The hub joins a mower's crankshaft to the rotor of an electric clutch and carries two bearings. Heights are from the shaft-side face of the lower bearing's inner ring.

- Shaft: 25.4 mm, keyway 6.35 mm wide and 3.2 mm deep, reaching at least 34 mm.
- Lower bearing: 30 mm bore, 0 to 13 mm, with a 0.5 mm shim above it (0.1 to 1 mm in use).
- Upper bearing: 30 mm bore, 45 to 64 mm. Shoulders on both inner rings: 38 mm at most.
- Rotor: 27.85 to 31.65 mm, with 12 internal spline grooves 6.5 mm wide, 42 mm across their bottoms and 39.2 mm between. It must not shift axially.
- A fixed 55 mm iron bore surrounds the hub up to 27.35 mm; flux crosses to it over 0.5 mm. A circlip fills part of that bore up to 15 mm.
- Rivet heads circle outside radius 22 mm from 35 mm up, and spring ends outside radius 20 mm from 36.8 mm up.
- Torque 95 N m; a centre bolt clamps the bearing rings and hub with 34 kN.
- 30,000 a year.

Key, splines and steps all lie along one axis, so the hub is pressed and sintered in steel. The bore is then broached, the circlip groove and a relief at the lower seat's shoulder, which no punch can form, are turned, and the bearing seats are ground to 30.01 mm. The relief is 1 mm wide and 0.2 mm deep: without it the shim, bored 30.1 mm, has only 0.045 mm of room a side and would sit on the corner that the wheel leaves. It lies under the shim and the bearing ring's 1 mm chamfer, so the ring keeps its whole seat.

The key is part of the hub, 6.3 mm wide. The shaft's round leaves the keyway's sides 2.6 mm of contact with it. Over 33 mm of shaft and that depth it carries 95 N m / 11 mm = 8.6 kN at about 100 MPa. The splines press on 12 × 1.4 × 3.8 mm, at about 73 MPa, and are tight on tips and flanks.

A 54 mm collar under the rotor is its stop and passes the flux to the fixed bore. A circlip above holds the rotor down. Its groove is close to the end of the splined land, so that the land, 41.9 mm across, ends below the springs.

Between the bearings the neck is 37 mm, at 34 kN / 567 mm² = 60 MPa. The ends stop 0.8 and 0.3 mm short of the bearing rings' outer faces, so the bolt clamps the rings.

The part in FreeCAD (millimetres):

```python
"""Hub. Keyed to the crankshaft; it carries both bearings and drives the rotor by splines, between its collar and a circlip. The brief's datum, the lower bearing's face, is at z = 2."""

import FreeCAD as App
import Part
from FreeCAD import Vector

BORE, KEY_W, KEY_TOP = 25.44, 6.3, 9.7  # 1 inch crankshaft with a 1/4 inch keyway
BEARING_ID, BEARING_OD, BEARING_W = 30, 55, 13  # 6006-2RS in the field
PULLEY_BEARING_W = 19  # 3006-2RS, whose two rows take the outer belt's overhang
HUB_SEAT = BEARING_ID + 0.01
HUB_CLIP_GROOVE = 39.5
HUB_CLIP_SLOT = 1.85
HUB_CLIP_EDGE = 2
SHIM_T = 0.5
TIGHT = 0.1  # interference of press fits between made pieces
PLATE = 4
SKIM = 0.2  # stock on pressed faces that are turned
FIELD_BEARING_Z = 2
BRAKE_Z = 38
DRIVER_Z = 66
PULLEY_BEARING_Z = DRIVER_Z - PULLEY_BEARING_W
AIR_GAP = 0.45  # the armature's stroke when new; worn out at 1.3
POLE_GAP = 0.5  # between field and rotor
ARMATURE_T = 3.9
ROTOR_SEAT = 42
SPLINES = 12
SPLINE_W = 6.5
SPLINE_ROOT = ROTOR_SEAT - 3
ROTOR_T = PLATE - SKIM
ROTOR_Z = BRAKE_Z - ARMATURE_T - AIR_GAP
ROTOR_BACK = ROTOR_Z - ROTOR_T
HUB_LAND, LAND_Z = ROTOR_SEAT - 0.1, ROTOR_Z + HUB_CLIP_SLOT + HUB_CLIP_EDGE  # free of the rotor at the tips; the flanks are as tight here as at the seat
HUB_NECK, HUB_SHORT = 37, 0.3  # its ends stay short of the races, so that the bolt clamps these
HUB_COLLAR, COLLAR_Z, HUB_LEAD = BEARING_OD - 2 * POLE_GAP, 19, 0.4
HUB_Z, SHOULDER_Z = FIELD_BEARING_Z + SHIM_T + HUB_SHORT, FIELD_BEARING_Z + BEARING_W + SHIM_T
SEAT_RELIEF_W, SEAT_RELIEF_IN = 1, 0.2  # turned at the lower seat's shoulder, so that the shim clears the corner that the grinding wheel leaves


def section(*points):
    """Half a section of a round piece, from (radius, height) corners."""
    corners = [Vector(r, 0, z) for r, z in points]
    return Part.Face(Part.makePolygon(corners + corners[:1]))


def hub_teeth(tip, height):
    width = SPLINE_W + TIGHT / 2
    root = SPLINE_ROOT / 2
    tooth = Part.makeBox(tip / 2 - root + 1, width, height, Vector(root - 1, -width / 2, 0))
    teeth = [tooth.rotated(Vector(0, 0, 0), Vector(0, 0, 1), i * 360 / SPLINES) for i in range(SPLINES)]
    return Part.makeCylinder(root, height).multiFuse(teeth)


def keyed_bore(height):
    key = Part.makeBox(BORE, KEY_W, height, Vector(KEY_TOP, -KEY_W / 2, 0))
    return Part.makeCylinder(BORE / 2, height).cut(key)


seat, neck, land, tip, top = HUB_SEAT / 2, HUB_NECK / 2, HUB_LAND / 2, (ROTOR_SEAT + TIGHT) / 2, DRIVER_Z - HUB_SHORT
groove = [(land, ROTOR_Z), (HUB_CLIP_GROOVE / 2, ROTOR_Z), (HUB_CLIP_GROOVE / 2, ROTOR_Z + HUB_CLIP_SLOT), (land, ROTOR_Z + HUB_CLIP_SLOT)]
hub = section(
    (0, HUB_Z), (seat - HUB_LEAD, HUB_Z), (seat, HUB_Z + 1), (seat, SHOULDER_Z - SEAT_RELIEF_W), (seat - SEAT_RELIEF_IN, SHOULDER_Z - SEAT_RELIEF_W), (seat - SEAT_RELIEF_IN, SHOULDER_Z), (neck, SHOULDER_Z), (neck, COLLAR_Z), (HUB_COLLAR / 2, COLLAR_Z), (HUB_COLLAR / 2, ROTOR_BACK),
    (tip, ROTOR_BACK), (tip, ROTOR_Z - HUB_LEAD), *groove, (land, LAND_Z), (neck, LAND_Z + 1), (neck, PULLEY_BEARING_Z), (seat, PULLEY_BEARING_Z), (seat, top - 1), (seat - HUB_LEAD, top), (0, top),
).revolve(Vector(0, 0, 0), Vector(0, 0, 1), 360)

spline_gaps = Part.makeCylinder(tip + 1, top - ROTOR_BACK).cut(hub_teeth(2 * tip + 4, top - ROTOR_BACK))
spline_gaps.translate(Vector(0, 0, ROTOR_BACK))
hub = hub.cut(spline_gaps).cut(keyed_bore(top)).removeSplitter()

result = hub
Part.show(result)
```
